- The upper body of a low-power microscope objective: it screws into the nosepiece and carries the lens barrel.
- Datum: the shoulder that seats on the nosepiece, on a flat 24 mm across.
- Above: the RMS thread, 36 per inch, male major diameter 20.198 to 20.274 mm. At 8 mm or more from the axis there is 5 mm of height before a fixed dish.
- Below: a barrel 17.6 mm across with a 15 × 0.5 mm male thread 4.3 mm long. Its own shoulder must stay 0.3 mm clear, 14.8 mm below the datum.
- The barrel presses a stack of lens cells, 12.45 mm across, up to a stop 9.5 mm below the datum. That distance sets the focus.
- The light path needs 8 mm.
- Changed by hand, without tools. 1,500 a year.

Focus depends on the distance from the shoulder to the cells' stop, so both belong to one piece, turned from brass bar.

The RMS thread is 20.27 mm across and 3.2 mm long, with a 19.3 mm plain pilot above that helps the fingers find the hole. Together they stand 4.7 mm high, under the 5 mm allowed.

From below, a 15 mm thread runs 5 mm deep, and its floor is the stop. The wall behind it is 4.5 mm thick with an 8 mm hole; above that the bore opens to 16 mm.

The body ends 14.5 mm below the shoulder, which gives the barrel its 0.3 mm gap. Two knurled rims of 24.4 mm, wider than the rest, give the grip for unscrewing. Lacquer keeps the brass from tarnishing under the fingers.

CAD program (FreeCAD, mm):

```python
"""Low mount."""

import math

import FreeCAD as App
import Part
from FreeCAD import Vector

RMS_PITCH, RMS_PILOT_D = 25.4 / 36, 19.3  # RMS objective thread, 0.8 in x 36
RMS_MALE = (20.27, RMS_PITCH)
BARREL_THREAD = (15, 0.5)
RIM_GAP = 1.1
LOW = dict(rim_d=24.4, mount_d=19, mount_l=14.5)
SHOULDER_D, RIMS_FROM, RIMS_TO, MOUNT_BEAD, BAND_TO = 22.2, 1.6, 6, 0.5, 8.8
STACK_REACH = 5
BACK_STOP_D = 8
MOUNT_BORE = 16
RMS_L = 3.2
RMS_PILOT_L = 1.5


def relief(thread):
    """Width and depth of the groove in which a male thread ends."""
    return max(0.9, round(1.3 * thread[1], 1)), round(0.65 * thread[1], 2)


def objective_mount(rim_d, mount_d, mount_l):
    top = RMS_L + RMS_PILOT_L
    band_r, rim_r = (mount_d + 1) / 2, rim_d / 2
    near, far = -(RIMS_TO + RIMS_FROM + RIM_GAP) / 2, -(RIMS_TO + RIMS_FROM - RIM_GAP) / 2
    root_r = rim_r - MOUNT_BEAD - RIM_GAP / 2
    thread_r = RMS_MALE[0] / 2
    width, depth = relief(RMS_MALE)

    band = Part.makePolygon([
        Vector(0, 0, top),
        Vector(0, 0, -mount_l),
        Vector(mount_d / 2, 0, -mount_l),
        Vector(mount_d / 2, 0, -BAND_TO),
        Vector(band_r, 0, -BAND_TO),
        Vector(band_r, 0, -RIMS_TO - 1),
    ])
    c = math.cos(math.radians(45))
    flare = Part.Arc(
        Vector(band_r, 0, -RIMS_TO - 1),
        Vector(band_r + 1 - c, 0, -RIMS_TO - 1 + c),
        Vector(band_r + 1, 0, -RIMS_TO),
    ).toShape()
    rims_and_thread = Part.makePolygon([
        Vector(band_r + 1, 0, -RIMS_TO),
        # two rims with a groove between them
        Vector(rim_r, 0, -RIMS_TO),
        Vector(rim_r, 0, near),
        Vector(root_r, 0, near),
        Vector(root_r, 0, far),
        Vector(rim_r, 0, far),
        Vector(rim_r, 0, -RIMS_FROM),
        Vector(SHOULDER_D / 2, 0, -RIMS_FROM),
        Vector(SHOULDER_D / 2, 0, 0),
        # male thread: relief, thread, lead chamfer, pilot
        Vector(thread_r - depth, 0, 0),
        Vector(thread_r - depth, 0, width),
        Vector(thread_r, 0, width),
        Vector(thread_r, 0, RMS_L - depth),
        Vector(RMS_PILOT_D / 2, 0, RMS_L),
        Vector(RMS_PILOT_D / 2, 0, top),
        Vector(0, 0, top),
    ])
    profile = Part.Wire(band.Edges + [flare] + rims_and_thread.Edges)
    body = Part.Face(profile).revolve(Vector(0, 0, 0), Vector(0, 0, 1), 360)

    # the rims are the widest circles of the part
    rims = [
        e for e in body.Edges
        if isinstance(e.Curve, Part.Circle) and abs(e.Curve.Radius - rim_r) < 1e-4
    ]
    body = body.makeFillet(MOUNT_BEAD, rims)

    bore_l = top + RIMS_TO - 1
    body = body.cut(Part.makeCylinder(MOUNT_BORE / 2, bore_l, Vector(0, 0, top - bore_l)))
    body = body.cut(Part.makeCylinder(BACK_STOP_D / 2, mount_l + top, Vector(0, 0, -mount_l)))
    return body.cut(Part.makeCylinder(BARREL_THREAD[0] / 2, STACK_REACH, Vector(0, 0, -mount_l)))


result = objective_mount(**LOW)
Part.show(result)
```
